- Joins the roll reducer of a palletising arm to the customer's gripper. 120 a year.
- Datum: the reducer's output face, z = 0, with z toward the gripper.
- Reducer: output 104 mm across; 11 M8 threads on an 84 mm circle, at 15°, 45° and so on to 315°; a 6 mm dowel at 345°, whose radius scatters by about 0.2 mm. Its fixed case, 118 mm across, ends at z = -6.
- Grease is filled through this part into a 64 mm pocket in the output, by an M10 x 1 plug. An O-ring round the pocket seals against this part.
- Gripper: ISO 9409-1-100-6-M8, with a 63 mm recess and an 8 mm pin.
- A straight 6 mm key, held at 0° outside the case, must find the zero position.
- Loads: 1,080 N, 708 N m tilting, 328 N m about z, and 1,650 N m in an emergency stop.
- Room: 150 mm across, up to z = 30.

The load path is short: reducer screws on 84 mm, gripper screws on 100. I make one disc, 138 mm across and 21 thick, turned from 42CrMo4 bar, then drilled and tapped.

Its back is recessed 4 mm over the output, which centres it. The rim stays 2 mm clear of the fixed case. The dowel gets a radial slot, so it clocks the disc without fighting the centring.

Eleven M8 screws hold 11 x 24 kN x 0.15 x 0.042 m = 1,660 N m by friction, just over the emergency stop. Their heads sink 10 mm deep from the gripper's side, in the ring between the 63 mm recess and the gripper's threads. About 3 mm of steel stays on either side, so strong steel is worth its price.

The tilting moment pulls 4 x 708 / (6 x 0.1) = 4.7 kN on a gripper screw, which 10 mm of thread carries. The grease plug opens into the recess, under the gripper. A notch 6 mm wide and 4 deep in the back of the rim takes the key.

CAD program (build123d, mm):

```python
"""Tool flange. z = 0 lies on the J5 output; the tool's face looks along +z."""

import math
from typing import NamedTuple
from build123d import *

LEAD_IN = 1  # chamfer at the mouth of each seat
SEAT_PLAY = 0.1
DOWEL_SLIDE = 0.5  # a reducer's dowel lies in a radial slot of the link, so much longer than wide: the spigot centres, the dowel only clocks
METRIC = {3: (0.5, 3.4, 6.5), 4: (0.7, 4.5, 8), 5: (0.8, 5.5, 10), 6: (1, 6.6, 11), 8: (1.25, 9, 15), 10: (1.5, 11, 18), 12: (1.75, 13.5, 20), 16: (2, 17.5, 26)}
TAP_DRILL = {3: 2.5, 4: 3.3, 5: 4.2, 6: 5, 8: 6.8, 10: 8.5, 12: 10.2, 16: 14}
REAMED = 0.2, 0.5  # what a reamer takes, up to 13 mm and above
PLUG_D = 10


class Ring(NamedTuple):
    """Screws evenly spaced on a circle. A crowded one has one place more, for its dowel."""

    circle: float
    count: int
    size: int
    length: int
    start: float = 0
    crowded: bool = False

    def place(self, k):
        return polar(self.circle / 2, self.start + 360 * k / (self.count + self.crowded))

    @property
    def spots(self):
        return [self.place(k) for k in range(self.count)]

    @property
    def between(self):
        """The place of the dowel, halfway between two screws."""
        return self.place(-1 if self.crowded else 0.5)


class Reducer(NamedTuple):
    """A two-stage cycloidal reducer. Its case flange lies on z = 0 and its output looks along +z."""

    ratio: float
    torque: int  # rated, N m
    kilos: tuple  # case, carrier, a disc, a crank, a main bearing, seal, input gear
    flange: tuple  # diameter, thickness
    spigot: tuple  # diameter, length
    barrel: tuple  # diameter, and how far it reaches toward the motor
    nose: tuple  # diameter, end
    output: tuple  # diameter, face
    case_screws: Ring
    output_screws: Ring
    floor: int  # of the link that the output screws hold
    dowel: int
    cord: float  # of its two O-rings
    bore: int = 0

    @property
    def thread(self):
        """The depth of the output's tapped holes."""
        return self.output_screws.length - self.floor + 2

    @property
    def bearing(self):
        """Bore, outside and width of both angular-contact main bearings."""
        outside = min(self.output[0], self.barrel[0] - 8)
        return round(0.86 * outside), outside, round(0.16 * (self.output[1] + self.barrel[1]))

    @property
    def bearings_at(self):
        return 2 - self.barrel[1], self.output[1] - self.thread - 1 - self.bearing[2]

    @property
    def discs_at(self):
        """Where the room of the two cycloid discs starts and ends."""
        return self.bearings_at[0] + self.bearing[2], self.bearings_at[1]

    @property
    def pocket(self):
        """Diameter and depth of the grease room in the output's face."""
        return self.output_screws.circle - 2 * (self.output_screws.size + self.cord), 6 if self.bore else self.bearing[2]

    @property
    def spur(self):
        """The first stage: pitch diameters of the input gear and of the cranks' gears, and where they start and end."""
        if self.bore:
            return 112, 110, -self.barrel[1] - 11, -self.barrel[1] - 1
        return round(0.25 * self.pocket[0]), round(0.35 * self.pocket[0]), self.output[1] - self.pocket[1] + 1, self.output[1] - 2

    @property
    def cranks(self):
        return [polar((self.spur[0] + self.spur[1]) / 2 + 0.25, 120 * k) for k in range(3)]

    @property
    def posts(self):
        return [polar(0.3 * self.bearing[1], 60 + 120 * k) for k in range(3)]

    @property
    def throw(self):
        return round(0.008 * self.bearing[1], 1)

    @property
    def seal(self):
        room = (self.nose[0] - self.output[0]) / 4
        return self.output[0], self.output[0] + 2 * room, 1.2 * room


REDUCERS = {
    1: Reducer(32.54, 3100, (23.7, 30.5, 9.2, 2.2, 2.5, 0.15, 2.2), (410, 31), (360, 10), (344, 10), (356, 99), (324, 105), Ring(384, 16, 12, 40, 11.25), Ring(270, 12, 16, 55, 15), 34, 12, 3.5, 88),
    2: Reducer(155, 6000, (19.5, 18, 5.4, 0.66, 1.4, 0.1, 1.7), (354, 41), (296, 12), (284, 34), (290, 60), (260, 66), Ring(326, 24, 12, 50, 7.5), Ring(210, 19, 16, 45, 18, True), 24, 12, 3.5),
    3: Reducer(171, 2600, (11.2, 8.9, 2.7, 0.31, 0.67, 0.05, 0.88), (270, 38), (222, 12), (212, 32), (216, 53), (192, 59), Ring(246, 20, 10, 45, 4.5), Ring(152, 12, 16, 40, 15), 22, 10, 3),
    4: Reducer(79, 800, (5.1, 2.8, 0.75, 0.05, 0.19, 0.02, 0.28), (184, 30), (140, 10), (132, 33), (130, 38), (112, 44), Ring(164, 16, 8, 35, 11.25), Ring(92, 11, 12, 30, 30, True), 14, 8, 2),
    5: Reducer(139, 330, (2.3, 1.95, 0.55, 0.07, 0.12, 0.01, 0.17), (142, 20), (112, 10), (104, 23), (118, 46), (104, 52), Ring(130, 20, 5, 25, 9), Ring(84, 11, 8, 20, 15, True), 7, 6, 2),
}
OUTPUT_SEAT, CASE_GAP = 5, 1  # depth of an output's seat; room round a case flange
NOTCH_W, NOTCH_DEEP = 6, 4
ZERO_MARKS = {  # angle; from and to which radius in the case's link, and in the output's
    1: (-20, (215, 235), (214, 234)), 2: (-90, (184, 204), (184, 260)), 3: (0, (132, 152), (136, 166)), 4: (90, (90, 110), (94, 128)), 5: (0, (69, 89), (65, 85)),
}
FLANGE_D, FLANGE_T, FLANGE_RECESS, FLANGE_PIN, FLANGE_PIN_ANGLE, TOOL_SCREWS = 138, 21, (63, 6), (8, 8), 30, Ring(100, 6, 8, 10)


def polar(radius, angle):
    return radius * math.cos(math.radians(angle)), radius * math.sin(math.radians(angle))


def turned(points, plane=Plane.XY):
    """A solid of revolution about the plane's z axis, from its half section (radius, height)."""
    with BuildPart(mode=Mode.PRIVATE) as solid:
        with BuildSketch(Plane.XZ):
            Polygon(*points, align=None)
        revolve(axis=Axis.Z)
    return solid.part.moved(plane.location)


def steps(*rows, bore=0):
    """The half section of a stepped shaft or hole: each row is a diameter, and the heights at which it starts and ends."""
    return [(bore / 2, rows[0][1]), *((d / 2, z) for d, *ends in rows for z in ends), (bore / 2, rows[-1][2])]


def flipped(plane):
    """The same plane, looking the other way; its y turns round."""
    return Plane(plane.origin, plane.x_dir, -plane.z_dir)


def at(plane, spots, z=0):
    return [plane.location * Pos(x, y, z) for x, y in spots]


def cut(points, plane, spots=((0, 0),)):
    """Takes a turned shape out of the part, at each spot of the plane."""
    tool = turned(points)
    add([tool.moved(place) for place in at(plane, spots)], mode=Mode.SUBTRACT)


def under_reamer(d):
    return round(d) - REAMED[d > 13]


def reamed(d, depth):
    """The half section of a blind reamed hole along +z; the drill goes a little deeper."""
    core, deep = under_reamer(d) / 2, depth + 1
    return [(0, -1), (d / 2, -1), (d / 2, depth), (core, depth), (core, deep), (0, deep + 0.6 * core)]


def tapped(size, depth):
    """The half section of a blind tapped hole along +z; the drill goes three pitches deeper."""
    core, deep = TAP_DRILL[size] / 2, depth + 3 * METRIC[size][0]
    return [(0, -1), (size / 2, -1), (size / 2, depth), (core, depth), (core, deep), (0, deep + 0.6 * core)]


def seat(d, start, end):
    """The wall of a bore along +z, with the lead-in at its mouth."""
    return [(d / 2 + LEAD_IN, start), (d / 2, start + LEAD_IN), (d / 2, end)]


def plug_spots(j):
    """The grease inlets in the floor of the link that a reducer's output carries. The large hubs have two, so that one lies low in any pose."""
    r = REDUCERS[j]
    return [(way * (r.output_screws.circle / 2 - 2.6 * r.output_screws.size), 0) for way in {1: (), 2: (1, -1), 3: (1, -1)}.get(j, (1,))]


def zero_mark(j, face, k):
    """A notch's plane and length on an end face about the joint: x points outward and z into the link, which holds the case (k = 0) or the output."""
    angle, (start, end) = ZERO_MARKS[j][0], ZERO_MARKS[j][k + 1]
    way = face.from_local_coords((*polar(1, angle), 0)) - face.origin
    return Plane(face.origin + way * start, way, face.z_dir * (2 * k - 1)), end - start


def zero_notch(plane, length):
    with BuildSketch(plane.offset(-1), mode=Mode.PRIVATE) as slot:
        with Locations((length / 2, 0)):
            SlotCenterToCenter(length, NOTCH_W)
    extrude(slot.sketch, amount=NOTCH_DEEP + 1, mode=Mode.SUBTRACT)


def outward(plane, spot):
    """The same plane about a spot, with x pointing away from its origin."""
    place = plane.from_local_coords(spot)
    return Plane(place, place - plane.origin, plane.z_dir)


def dowel_slot(plane, spot, d):
    with BuildSketch(outward(plane, spot).offset(-1), mode=Mode.PRIVATE) as slot:
        SlotCenterToCenter(DOWEL_SLIDE, d + SEAT_PLAY)
    extrude(slot.sketch, amount=d + 2, mode=Mode.SUBTRACT)


def output_seat(j, plane, sunk):
    """The seat of a reducer's output, sunk so deep in a link: clearance for the case's nose, pilot bore, screw holes with spot faces, the dowel's slot and grease ports."""
    r, size = REDUCERS[j], REDUCERS[j].output_screws.size
    clear = [(0, -sunk - 1), (r.nose[0] / 2 + 2 * CASE_GAP, -sunk - 1), (r.nose[0] / 2 + 2 * CASE_GAP, -OUTPUT_SEAT)] if sunk > OUTPUT_SEAT else [(0, -sunk)]
    cut([*clear, *seat(r.output[0] + SEAT_PLAY, -min(sunk, OUTPUT_SEAT), 0), (0, 0)], plane)
    cut(steps((METRIC[size][1], -1, r.floor), (METRIC[size][2], r.floor, r.floor + size + 4)), plane, r.output_screws.spots)
    dowel_slot(plane, r.output_screws.between, r.dowel)
    if plug_spots(j):
        cut(steps((PLUG_D, -1, r.floor + size)), plane, plug_spots(j))


FLANGE_SUNK = 4
FLANGE_FACE = FLANGE_T - FLANGE_SUNK
FLANGE_MARK = zero_mark(5, Plane.XY.offset(-FLANGE_SUNK), 1)

with BuildPart() as flange:
    with BuildSketch(Plane.XZ) as section:
        Polygon(*steps((FLANGE_D, -FLANGE_SUNK, FLANGE_FACE)), align=None)
        chamfer(section.vertices().group_by(Axis.X)[-1], LEAD_IN)
    revolve(axis=Axis.Z)
    output_seat(5, Plane.XY, FLANGE_SUNK)
    zero_notch(*FLANGE_MARK)
    face = flipped(Plane.XY.offset(FLANGE_FACE))
    cut([(0, 0), *seat(FLANGE_RECESS[0], 0, FLANGE_RECESS[1]), (0, FLANGE_RECESS[1])], face)  # ISO 9409-1: 63 H7
    cut(tapped(TOOL_SCREWS.size, TOOL_SCREWS.length), face, TOOL_SCREWS.spots)
    cut(reamed(*FLANGE_PIN), face, [polar(TOOL_SCREWS.circle / 2, FLANGE_PIN_ANGLE)])

result = flange.part
```
